This panel closes one end of a welding cart's cabinet, in a 590 mm wide opening from 170 to 968 mm above the floor, against 40 mm high steel rails at the top and, on a 3 mm floor sheet, at the bottom; between the rails, screw heads stand into the opening at both sides, from 24 mm behind the outer face. Seen from outside, with positions left of the centreline and above the floor, it takes cable grommets for holes of 54 mm at (60, 300), 34 mm at (90, 420) and 34 mm at (52, 700), and a mains inlet with a 58 mm neck at (205, 345) and four M5 screws at 77 x 85 mm. It must let out 100 m³/h of warm air below 2 m/s, hold a magnetic hand unit, 190 mm wide and 56 mm high, at (165, 900), and carry two gas-cylinder supports, 280 mm wide and centred 120 mm right, with tops at 590 and 927 mm and outward pulls of 150 and 300 N; 100 are needed a year.

The hand unit's magnet calls for steel, and the supports and rails call for a sheet that welds well. I use 1.5 mm DC01, laser-cut with all its openings and then folded.

The panel is 588 mm wide over its flanges, which leaves 1 mm at each side; above and below them the sheet is cut back to 582 mm, where the bends begin. Both long edges have an 18 mm flange to stiffen the sheet against the cylinder's pull. The flanges stop 6 mm short of the screw heads. They run only from 217 to 924 mm, between the rails, so that the flat sheet can lie on the rails and be welded to them.

Eighteen slots of 75 x 14 mm give 18,100 mm², so 100 m³/h leaves at 1.5 m/s. They stand in two columns, 125 and 235 mm left of the centreline. There they clear the supports and the upper cable hole on the right, the other openings below, and the plain area for the hand unit above.

CAD program (build123d, mm):

```python
"""Cylinder end panel. Seen from outside, x runs to the right from the centreline; z is the height above the floor, and the outer face is y = 0."""

from functools import cache
from build123d import *

WIDTH = 980
CORNER = 150
SIDE_Y = WIDTH / 2
FOLD_Y = SIDE_Y - CORNER
CORNER_FLAT = 45
BOTTOM, UNDER_TOP = 170, 968
SHEET, BEND_R = 1.5, 1.5
FLOOR_T = 3
FLOOR = BOTTOM + FLOOR_T
TUBE = 40
TAB_Z = (FLOOR + TUBE + 4, UNDER_TOP - TUBE - 4)  # the flanges end between the rails
END_PANEL_W, FLANGE = 2 * (FOLD_Y - CORNER_FLAT - 1), 18
VENT = (75, 14)
CYLINDER_END_VENTS = [(y, z) for y in (125, 235) for z in range(480, 841, 45)]
INLET_AT = (205, 345)
INLET_HOLE = 60
INLET_PITCH = (77, 85)
GROMMETS = {"bundle": (60, 300, 54), "arm": (90, 420, 34), "water": (52, 700, 34)}  # left of the centreline, as for the vents and the inlet; above the floor; and the hole's diameter
CLEAR = {2.5: 2.9, 3: 3.4, 4: 4.5, 5: 5.5, 6: 6.6, 8: 9}
DOWN = (Align.CENTER, Align.CENTER, Align.MAX)
QUARTERS = ((-1, -1), (1, -1), (1, 1), (-1, 1))


def frame(origin, x, z):
    return Plane(origin, x_dir=x, z_dir=z).location


def outline(points, plane=Plane.XY):
    """A sketch through corners (u, v); a third figure rounds the corner or, if negative, chamfers it."""
    with BuildSketch(plane) as sketch:
        with BuildLine():
            Polyline(*[p[:2] for p in points], close=True)
        make_face()
        for u, v, size in (p for p in points if len(p) > 2):
            corner = sketch.vertices().sort_by_distance((u, v, 0))[0]
            if size > 0:
                fillet(corner, size)
            else:
                chamfer(corner, -size)
    return sketch.sketch


def strip(points, t, r, plane=Plane.XY):
    """The section of a bent sheet that lies to the left of a line of corners, with inner radius r."""
    line = [Vector(*p) for p in points]
    ways = [(b - a).normalized() for a, b in zip(line, line[1:])]
    near, far = [], []
    for p, a, b in zip(line, [ways[0], *ways], [*ways, ways[-1]]):
        q = p + Vector(-a.Y - b.Y, a.X + b.X) * (t / (1 + a.dot(b)))
        turn = a.cross(b).Z
        near.append((p.X, p.Y, r + t * (turn > 0)) if abs(turn) > 1e-6 else (p.X, p.Y))
        far.append((q.X, q.Y, r + t * (turn < 0)) if abs(turn) > 1e-6 else (q.X, q.Y))
    return outline(near + far[::-1], plane)


def holes(places, d, depth):
    with Locations(*places):
        Cylinder(d / 2, depth, align=DOWN, mode=Mode.SUBTRACT)


def block(x, y, z, mode=Mode.ADD):
    with Locations((sum(x) / 2, sum(y) / 2, sum(z) / 2)):
        Box(abs(x[1] - x[0]), abs(y[1] - y[0]), abs(z[1] - z[0]), mode=mode)


BEND_ZONE = SHEET + BEND_R


def vents(places):
    with BuildSketch(Plane.XZ) as sketch:
        with Locations(*places):
            SlotOverall(*VENT)
    return sketch.sketch


def on_face(x, z):
    """A hole's mouth on the panel's outer face, y = 0."""
    return frame((x, 0, z), (1, 0, 0), (0, -1, 0))


def flanged(a, b):
    return [(a, FLANGE), (a, 0), (b, 0), (b, FLANGE)]


def end_panel(slots, openings=()):
    w = END_PANEL_W / 2
    with BuildPart() as part:
        block((BEND_ZONE - w, w - BEND_ZONE), (0, SHEET), (BOTTOM, UNDER_TOP))
        extrude(strip(flanged(-w, w), SHEET, BEND_R, Plane.XY.offset(TAB_Z[0])), TAB_Z[1] - TAB_Z[0], dir=(0, 0, 1))
        extrude(vents(slots), SHEET, both=True, mode=Mode.SUBTRACT)
        for x, z, d in openings:
            holes([on_face(x, z)], d, SHEET)
    return part.part


INLET_SCREWS = [(INLET_AT[0] + a * INLET_PITCH[0] / 2, INLET_AT[1] + b * INLET_PITCH[1] / 2) for a, b in QUARTERS]


@cache
def make_cylinder_end_panel():
    openings = [*GROMMETS.values(), (*INLET_AT, INLET_HOLE), *((*p, CLEAR[5]) for p in INLET_SCREWS)]
    return end_panel([(-y, z) for y, z in CYLINDER_END_VENTS], [(-y, z, d) for y, z, d in openings])


result = make_cylinder_end_panel()
```
